Each long side of the loader's gripping frame needs a member to join the frame's cross tubes and carry a guide beam below.

Datum is the frame's middle, x along the member, heights from the frame's top face. Cross tubes, 60 mm wide, end against its inner face at x = ±655. Three posts, 60 x 60 mm, hang from its underside at x = -655, 0 and 655, starting 60 mm below the top. The middle post can push or pull with 3 kN. Mounting plates lie on top near both ends, so the top must be flush with the frame. Sliding fork carriers and their guides pass the ends, with inner faces at x = ±760. The frame is welded and painted, and hangs from an arm, so weight counts. Two in each machine, 120 a year.

Posts of 60 x 60 starting 60 mm down call for a tube of the same section: 60 x 60 x 3 in S235, sawn and welded in, flush with the posts' sides.

The middle post is the load that matters. Taken as a simple span of 1310 mm between cross tubes, 3 kN gives 0.98 kN m; on 11 700 mm³ that is 84 MPa, with a sag of 1.9 mm. The welded ends will make it stiffer than that.

The tube is 1475 mm long at the top, so it runs past both cross tubes, gives the mounting plates something to lie on, and still clears the sliding carriers by 23 mm. The ends are sawn at 30°, which makes the underside 1405 mm long. No holes are needed.

The part in CadQuery (millimetres):

```python
"""Side tube. It lies along z, with the frame's middle at z = 0; y is up, and the frame's top face is at y = 30."""

from math import radians, tan
import cadquery as cq

FRAME_W = 60


def tube(w, h, wall, length):
    """EN 10219 hollow section, outside corners twice the wall."""
    bore = cq.Workplane("XY").box(w - 2 * wall, h - 2 * wall, length).edges("|Z").fillet(wall)
    return cq.Workplane("XY").box(w, h, length).edges("|Z").fillet(2 * wall).cut(bore)


SIDE_HALF, SIDE_MITRE = 720, 30


def make_side_tube():
    lean = FRAME_W / 2 * tan(radians(SIDE_MITRE))
    part = tube(FRAME_W, FRAME_W, 3, 2 * (SIDE_HALF + lean))
    for s in (-1, 1):
        mitre = (
            cq.Workplane("YZ")
            .polyline([
                (-FRAME_W / 2, s * (SIDE_HALF - lean)),
                (FRAME_W / 2, s * (SIDE_HALF + lean)),
                (-FRAME_W / 2, s * (SIDE_HALF + lean)),
            ])
            .close()
            .extrude(FRAME_W, both=True)
        )
        part = part.cut(mitre)
    return part


result = make_side_tube()
```
